- Closes the back of a display figure's hollow head, yet comes off to reach the bolts and wires inside.
- Datum: the head's lower corner, seen from behind, where its wedge-shaped foot begins; widths across, heights up.
- Head: 120 x 114 mm outside above the foot, upper corners of 3 mm radius, walls 2.5 mm thick, printed to ordinary powder tolerances. The foot runs on 2.4 to 19.3 mm below the datum, flush with the back.
- Four bosses, 8 mm across, end level with the opening at widths 5.5 and 114.5, heights 24 and 86. Each has a pilot for a 2.9 mm tapping screw.
- Twine is tied round the head and over the lid's edges.
- Load: handling only, indoors.
- One a year.

With screws alone the lid would slide about while they are started, so it also locates in the opening. It is printed in PA12, as a flat plate of 120 x 114 x 2.5 mm with a low rim on its inner face.

The rim is 2 mm high and 2 mm wide. It stands 0.5 mm inside the head's walls all round, enough for the scatter of two printed parts. A 0.5 mm chamfer leads it in. Around each of the four bosses the rim is cut away by a 10 mm square, which clears the 8 mm boss.

The screw holes are 3.8 mm for 2.9 mm screws. Across the lid the screws are 109 mm apart: at 0.3% either way on each part, the two pitches can differ by 0.65 mm. Holes of 3.2 mm would allow only 0.3 mm; these allow 0.9 mm, and the screw heads, about 5.5 mm across, still cover them. The outer edge has a 1 mm chamfer, so the twine bends over it without a sharp corner. The corner radius of 3 mm follows the head's upper corners; the lower two match them.

The model, in CadQuery:

```python
"""Head lid. The origin is the middle of its outer face, not the brief's corner; y points up and z into the head."""

import cadquery as cq

LID_HOLE = 3.8  # wide for a 2.9 mm screw, for the scatter of two printed parts
LEAD_IN = 0.5
HEAD_W = 120
HEAD_H = 114
HEAD_WALL = 2.5
HEAD_R = 3
LID_T, LID_LIP, LID_PLAY = 2.5, 2, 0.5
LID_BOSS_D = 8
LID_BOSS_IN = 5.5
LID_SCREWS = [(x, z) for x in (LID_BOSS_IN, HEAD_W - LID_BOSS_IN) for z in (24, 86)]

inside = HEAD_W - 2 * (HEAD_WALL + LID_PLAY), HEAD_H - 2 * (HEAD_WALL + LID_PLAY)
screws = [(x - HEAD_W / 2, z - HEAD_H / 2) for x, z in LID_SCREWS]

plate = (
    cq.Workplane("XY")
    .rect(HEAD_W, HEAD_H)
    .extrude(LID_T)
    .edges("|Z")
    .fillet(HEAD_R)
    .faces("<Z")
    .edges()
    .chamfer(1)
)

top = cq.Workplane("XY", origin=(0, 0, LID_T))
opening = (
    top.rect(inside[0] - 2 * LID_LIP, inside[1] - 2 * LID_LIP)
    .extrude(LID_LIP)
    .edges("|Z")
    .fillet(1)
)
bosses = top.pushPoints(screws).rect(LID_BOSS_D + 2, LID_BOSS_D + 2).extrude(LID_LIP)
lip = (
    top.rect(*inside)
    .extrude(LID_LIP)
    .edges("|Z")
    .fillet(HEAD_R)
    .cut(opening)
    .cut(bosses)
    .faces(">Z")
    .edges()
    .chamfer(LEAD_IN)
)

holes = cq.Workplane("XY").pushPoints(screws).circle(LID_HOLE / 2).extrude(LID_T)

result = plate.union(lip).cut(holes)
```
